Four of these join the front and rear posts of a rack cabinet's two welded side frames, at top and bottom: 16,000 a year.

Datum: mid length, on the face that lies against the cover; x outward from the equipment side, y along the beam, z away from the cover.

The posts are channels, the front ones of 1.21 mm sheet and the rear ones of 1.52 mm, 579 mm over their outsides and 471 mm apart. The edges of their end flanges stand at x 0, and those of their inner flanges at x 38.5, y ±235.5. Weld to both.

Equipment rails lie against x 0. Each is held by an M6 screw at z 13 and must move in steps of 25 mm or less. The cover's M6 screws enter at x 18, y ±246. No loose nuts.

The worst load is 147 N down at y −190, carried to the rear post; assume no help from the front one. The cabinet's side vents lie outside the beam, from z 6 to 28, and need air.

Taken as a cantilever, the beam sees 147 N × 425 mm = 62 N m at the rear post. I make it a channel, 38.5 mm wide to meet both sets of post edges, in 1.9 mm DC01.

The inner web is 26 mm high. The outer one is 36 mm at the posts and falls to 18 mm over the middle 259 mm, which uncovers nearly half the height of the vents there. Stress is about 78 MPa at the post and 112 MPa where the web reaches its low part (47 N m on about 420 mm³), against a yield of about 200 MPa.

Twenty-two extruded holes, 20 mm apart, run along the inner web, and two more take the cover's screws. Each offers 3.8 mm of depth to a thread-forming screw, so there are no nuts.

At 16,000 a year a die pierces, notches and crops the blank from coil; a brake folds it. Powder follows welding.

CAD program (CadQuery, mm):

```python
"""Beam. A channel, open side up. The rails' screws go into its inner web, at x = 0; its outer web dips, to let the vents breathe."""

import cadquery as cq

DEPTH = 600
SHEET = 1.21
HEAVY = 1.52
M4 = 4
M6_PILOT = 5.4
COLLAR = {M4: SHEET, M6_PILOT: 1.9}  # the height of an extruded hole, by its bore
FRONT = -DEPTH / 2
BACK = DEPTH / 2
FRAME_FRONT = FRONT + 18.2
FRAME_BACK = BACK - 2.8
FRAME_DEPTH = FRAME_BACK - FRAME_FRONT
UPRIGHT = 54
OPENING = FRAME_DEPTH - 2 * UPRIGHT
BEAM_X, BEAM_WEB, BEAM_LIP, BEAM_OUTER = 246, 26, 18, 284.5  # its outer web is welded to the edges of the uprights' second flanges
BEAM_THICK, HAUNCH, HAUNCH_RUN = 1.9, 36, 100  # the outer web rises toward the uprights, to carry the rated load
BEAM_LENGTH, HAUNCH_Y = FRAME_DEPTH - 2 * HEAVY, OPENING / 2 - 6
BEAM_PITCH, BEAM_HOLES = 20, 22
COVER_SCREW_X, COVER_SCREW_Y = 264, 246


def raise_collar(body, places, d, t):
    """An extruded hole at each of the places; those of size M4 are tapped."""
    height = t + COLLAR[d]
    collars = places.circle((d + t) / 2).extrude(height)
    bores = places.circle(d / 2).extrude(height)
    return body.union(collars).cut(bores)


width = BEAM_OUTER - BEAM_X
beam = (
    cq.Workplane("XZ")
    .polyline([
        (0, BEAM_WEB),
        (0, 0),
        (width, 0),
        (width, HAUNCH),
        (width - BEAM_THICK, HAUNCH),
        (width - BEAM_THICK, BEAM_THICK),
        (BEAM_THICK, BEAM_THICK),
        (BEAM_THICK, BEAM_WEB),
    ])
    .close()
    .extrude(BEAM_LENGTH / 2, both=True)
    .edges(cq.selectors.BoxSelector((0, -1, BEAM_THICK / 2), (width, 1, 2 * BEAM_THICK)))
    .fillet(BEAM_THICK)
    .edges("|Y").edges("<Z")
    .fillet(2 * BEAM_THICK)
)
dip = (
    cq.Workplane("YZ", origin=(width, 0, 0))
    .polyline([(-HAUNCH_Y, HAUNCH), (HAUNCH_RUN - HAUNCH_Y, BEAM_LIP), (HAUNCH_Y - HAUNCH_RUN, BEAM_LIP), (HAUNCH_Y, HAUNCH)])
    .close()
    .extrude(-BEAM_THICK)
)
beam = beam.cut(dip)

rail_screws = cq.Workplane("YZ", origin=(0, 0, BEAM_WEB / 2)).rarray(BEAM_PITCH, 1, BEAM_HOLES, 1)
beam = raise_collar(beam, rail_screws, M6_PILOT, BEAM_THICK)

cover_screws = cq.Workplane("XY").pushPoints([(COVER_SCREW_X - BEAM_X, y) for y in (-COVER_SCREW_Y, COVER_SCREW_Y)])
beam = raise_collar(beam, cover_screws, M6_PILOT, BEAM_THICK)

result = beam
```
